- Houses the drive that pushes a locking pin into a charging plug, in a dry room.
- Datum: motor axis on the wall's inner face; x forward, y up, z inward, mm.
- Wall: two 4 mm tapping screws at (±25.5, -27.5).
- Yoke: x -12.2 to 9, y -6 to 12, z 2 to 9.7; nose to y -14, switch finger to x -21.5. It slides 6 down and must not tilt.
- Its 4 mm pin leaves downward at x 0, z 6, through a soft 7 mm sleeve, 10 long, above a socket wall at y -31.6.
- Eccentric: 6 mm journal on the axis. Its hand lever, 26 long, z 10 to 12, sweeps from -60° to 120°. Round the axis the lever widens to a disc 21 across, which lies over the yoke and under the lid.
- Switch: 19.8 x 10.2 x 6.4, two 2.35 holes 9.5 apart about (-26, -5.1).
- Lid with motor at z 12.5.
- Load: a 400 N plug pull levers the yoke lidward with about 75 N.
- 2,000 yearly.

The drive goes in from the lid's side, so the case is an open tray, injection moulded in PA6-GF30 V0 with a flat back.

- **Pin's slot:** 4.3 mm wide and open toward the lid. The yoke comes with its pin fixed in it and could not be threaded through a hole.
- **Guides:** a 2 mm rib and the opposite wall leave the yoke 0.2 mm at each side. The tray leaves 0.5 mm beyond each end of its stroke.
- **Bearing:** a 6.4 mm hole in the 2 mm floor carries the journal, so the motor's shaft is held at both ends.
- **Lever:** the walls stop at z 9.7 where it sweeps.
- **Switch:** two 4 mm posts with 2.15 mm pegs hold it flush with the lid, which keeps it on.
- **Sleeve:** the lower wall, at y -23, leaves it 8.6 mm and squeezes it by 14%.
- **Fixing:** a 2 mm flange reaches down to the two wall screws. Two bosses take the lid's screws. They also hold the lid against the yoke's 75 N, which reaches it through the lever's disc once the 0.8 mm of play between yoke, disc and lid is used up. Both stand behind the axis, so the lid pries on the case's rear edge, 39.5 mm behind the axis and on average 24 mm behind the screws: 75 x 39.5 / 24 = 123 N, or some 62 N on each. Over 5 mm of a 2.2 mm screw's thread that is under 2 N/mm², which the nylon bears easily.

The part in CadQuery (millimetres):

```python
"""Lock case."""

from math import radians, sqrt, tan
import cadquery as cq

DRAFT, FINE_DRAFT = 1, 0.6  # degrees
WALL = 2.5
ROOT_R = 0.6
SOCKET_HOLE_FLAT = 22.2
SOCKET_SCREW_PITCH = 51
MOTOR_UP = 53  # above the socket's axis
STROKE = 6
RELEASE_L = 26
RELEASE_GAP = (-14, 7)  # x from which the case's upper and lower wall stand clear of that lever
LOCK_PIN_D = 4
LOCK_PIN_Z = 6
JOURNAL_D = 6
YOKE_PLAY = 0.15
CASE_FLOOR, CASE_H, LID_T = 2, 12.5, 3
CASE_X, CASE_Y, LOCK_CORNER_R = (-37, 9.2), (-20.5, 12.5), 0.8  # inside
YOKE_X = (-12.2, 9)
YOKE_Y = (-6, 12)
YOKE_T = 7.7
LID_SCREWS = [(-21, 16.3), (-10, -24.3)]
LID_BOSS, CASE_EAR_D, CASE_FLANGE_Y, CASE_GUIDE_T = (5.4, 1.7), 12, -15, 2
SWITCH_T = 6.4
SWITCH_PITCH = 9.5
SWITCH_POST_D, SWITCH_PEG_D = 4, 2.15  # in the lock case
LEVER_TIP = 8.75  # above the holes, pressed
LOCK_SWITCH_AT = (-26, YOKE_Y[1] - WALL - STROKE - LEVER_TIP + YOKE_PLAY, CASE_H - SWITCH_T)


def slope(length, angle=DRAFT):
    return abs(length) * tan(radians(angle))


def outline(corners, radius=0):
    shape = cq.Sketch().polygon(corners + corners[:1])
    return shape.vertices().fillet(radius).reset() if radius else shape


def oblong(xs, ys, radius=0):
    return outline([(xs[0], ys[0]), (xs[1], ys[0]), (xs[1], ys[1]), (xs[0], ys[1])], radius)


def boss(d, root, tip, angle=DRAFT):
    """A drafted round boss or core pin along z, d across at its tip."""
    cone = cq.Solid.makeCone(
        d / 2 + slope(tip - root, angle), d / 2, abs(tip - root),
        cq.Vector(0, 0, root), cq.Vector(0, 0, tip - root),
    )
    return cq.Workplane(obj=cone)


def core_pin(d, root, tip):
    """The round-nosed pin that cores a pilot hole."""
    return boss(d, root, tip, FINE_DRAFT).faces("<Z").edges().fillet(ROOT_R)


def lock_outline(grow):
    return oblong((CASE_X[0] - grow, CASE_X[1] + grow), (CASE_Y[0] - grow, CASE_Y[1] + grow), grow + LOCK_CORNER_R)


ear_x, ear_y, ear_r = SOCKET_SCREW_PITCH / 2, SOCKET_SCREW_PITCH / 2 - MOTOR_UP, CASE_EAR_D / 2
slot, deep = LOCK_PIN_D / 2 + 0.15, CASE_H - CASE_FLOOR

case = cq.Workplane("XY").placeSketch(lock_outline(WALL)).extrude(CASE_H, taper=FINE_DRAFT)

# flange, held by the socket's two upper screws
flange_y = SOCKET_HOLE_FLAT - MOTOR_UP
neck_x = ear_x - sqrt(ear_r**2 - (flange_y - ear_y) ** 2)  # where the ears' rounds meet the flange's lower edge
flange = (
    cq.Workplane("XY")
    .moveTo(-ear_x, CASE_FLANGE_Y)
    .lineTo(ear_x, CASE_FLANGE_Y)
    .tangentArcPoint((ear_x + ear_r, CASE_FLANGE_Y - ear_r), relative=False)
    .lineTo(ear_x + ear_r, ear_y)
    .threePointArc((ear_x, ear_y - ear_r), (neck_x, flange_y))
    .lineTo(-neck_x, flange_y)
    .threePointArc((-ear_x, ear_y - ear_r), (-ear_x - ear_r, ear_y))
    .lineTo(-ear_x - ear_r, CASE_FLANGE_Y - ear_r)
    .tangentArcPoint((-ear_x, CASE_FLANGE_Y), relative=False)
    .close()
    .pushPoints([(-ear_x, ear_y), (ear_x, ear_y)])
    .circle(4.5 / 2)
    .extrude(CASE_FLOOR)
)
case = case.union(flange)

# the inside corner where the case's walls stand on the flange
case = case.edges(
    cq.selectors.BoxSelector(
        (-20, CASE_Y[0] - WALL - 0.5, CASE_FLOOR - 0.1),
        (CASE_X[1] + WALL + 0.3, CASE_FLANGE_Y - 1, CASE_FLOOR + 0.1),
    )
).fillet(ROOT_R)

for x, y in LID_SCREWS:
    case = case.union(boss(LID_BOSS[0], 0, CASE_H, FINE_DRAFT).translate((x, y, 0)))
    case = case.cut(core_pin(LID_BOSS[1], CASE_H, CASE_FLOOR).translate((x, y, 0)))

guide_x = (YOKE_X[0] - 0.2 - CASE_GUIDE_T, YOKE_X[0] - 0.2)  # the yoke's guide
guide_y = YOKE_Y[1] - WALL - STROKE - 1
floor = outline(
    [
        (CASE_X[0], CASE_Y[0]),
        (guide_x[0], CASE_Y[0]),
        (guide_x[0], guide_y),
        (guide_x[1], guide_y),
        (guide_x[1], CASE_Y[0]),
        (CASE_X[1], CASE_Y[0]),
        (CASE_X[1], CASE_Y[1]),
        (CASE_X[0], CASE_Y[1]),
    ],
    LOCK_CORNER_R,
)
room = cq.Workplane("XY", origin=(0, 0, CASE_FLOOR)).placeSketch(floor).extrude(deep, taper=-FINE_DRAFT)
for side in (-1, 1):  # the switch sits on two shouldered pegs
    at = (LOCK_SWITCH_AT[0] + side * SWITCH_PITCH / 2, LOCK_SWITCH_AT[1], 0)
    room = room.cut(boss(SWITCH_POST_D, CASE_FLOOR, LOCK_SWITCH_AT[2]).translate(at))
    room = room.cut(boss(SWITCH_PEG_D, LOCK_SWITCH_AT[2], CASE_H - 1, FINE_DRAFT).translate(at))
room = room.faces("<Z").edges().fillet(ROOT_R)
case = case.cut(room)

# the pin's slot, open to the lid
pin_slot = (
    cq.Workplane("XZ", origin=(0, CASE_Y[0] + 1, 0))
    .moveTo(-slot, LOCK_PIN_Z)
    .threePointArc((0, LOCK_PIN_Z - slot), (slot, LOCK_PIN_Z))
    .lineTo(slot + 0.2, CASE_H)
    .lineTo(-slot - 0.2, CASE_H)
    .close()
    .extrude(WALL + 2)
)
case = case.cut(pin_slot)

# the release lever swings under the lid
for gap in (
    oblong((RELEASE_GAP[0], RELEASE_L), (CASE_Y[1] - 1, RELEASE_L)),
    oblong((RELEASE_GAP[1], RELEASE_L), (-RELEASE_L, RELEASE_L)),
):
    case = case.cut(
        cq.Workplane("XY", origin=(0, 0, CASE_FLOOR + YOKE_T)).placeSketch(gap).extrude(LID_T, taper=-DRAFT)
    )

case = case.cut(boss(JOURNAL_D + 0.4, CASE_FLOOR, 0, FINE_DRAFT))

result = case
```
